- Hangs a spray nozzle's rod, plumb, under a drone's motor pod.
- Datum: rotor axis on the pod's flat underside; depths are measured downward.
- Pod: centring recess 10 mm across and 2.5 mm deep; three M3 threads, 6 mm deep, at 12.8 mm radius, 120 degrees apart.
- Pod drain holes begin at 30 mm radius and must stay open.
- Rod: laminate tube, 14 mm outside and 10 mm inside, with its top end 20 mm down. A hose enters through a slot that begins 54 mm down.
- Load: rod and nozzle weigh under 1 N; add vibration from the rotor and knocks in handling.
- Wet with spray and washing water.
- 600 a year.

Every surface but the screw holes is round about one axis, so I turn the part from 6061-T6 bar and drill three holes in a jig.

A 9.9 mm spigot, 2 mm high, centres it in the pod. The flange is 32 mm across and 7 mm thick, well inside the drain holes. An M3 × 12 screw then gets 5 mm of thread in the pod.

Below the flange a 19 mm neck runs down to 48 mm, 6 mm above the hose's slot. Its 14.1 mm bore takes 28 mm of the rod, twice the rod's diameter. That gives the adhesive a long seat against knocks at the nozzle. The bore stops 20 mm down and sets the rod's height. The neck also leaves the three screw heads room beside it.

The model, in FreeCAD:

```python
"""Rod flange."""

import math
import FreeCAD as App
import Part
from FreeCAD import Vector

ROD_D = 14
BOND = 0.1  # play, on the diameter, of the glued rod in its bore and of the spigot in the pod's recess
CLEAR = {3: 3.4, 4: 4.5, 5: 5.5, 6: 6.6}  # clearance holes
LEAD_IN = 0.5
ROD_SCREW_R = 12.8
SPIGOT_D = 10
SPIGOT_L = 2
FLANGE_D, FLANGE_T, FLANGE_NECK_D, FLANGE_L, ROD_FROM = 32, 7, 19, 48, 20


def sin(degrees):
    return math.sin(math.radians(degrees))


def cos(degrees):
    return math.cos(math.radians(degrees))


def polar(r, degrees):
    return (r * cos(degrees), r * sin(degrees))


def turned(profile):
    """A solid of revolution from (diameter, position along the axis) corners."""
    points = [Vector(d / 2, 0, t) for d, t in profile]
    face = Part.Face(Part.makePolygon(points + points[:1]))
    return face.revolve(Vector(0, 0, 0), Vector(0, 0, 1), 360)


ROD_SCREWS = [polar(ROD_SCREW_R, a) for a in (0, 120, 240)]
FLANGE_OUTSIDE = [(FLANGE_NECK_D - 2, -FLANGE_L), (FLANGE_NECK_D, 2 - FLANGE_L), (FLANGE_NECK_D, -FLANGE_T), (FLANGE_D - 2, -FLANGE_T), (FLANGE_D, 1 - FLANGE_T), (FLANGE_D, 0),
                  (SPIGOT_D - BOND, 0), (SPIGOT_D - BOND, SPIGOT_L - LEAD_IN), (SPIGOT_D - BOND - 2 * LEAD_IN, SPIGOT_L)]
FLANGE_SEAT = [(ROD_D + BOND + 2 * LEAD_IN, -FLANGE_L), (ROD_D + BOND, LEAD_IN - FLANGE_L), (ROD_D + BOND, -ROD_FROM)]

flange = turned(FLANGE_OUTSIDE + [(0, SPIGOT_L), (0, -ROD_FROM)] + FLANGE_SEAT[::-1])
for x, y in ROD_SCREWS:
    flange = flange.cut(Part.makeCylinder(CLEAR[3] / 2, FLANGE_T, Vector(x, y, -FLANGE_T)))

result = flange
Part.show(result)
```
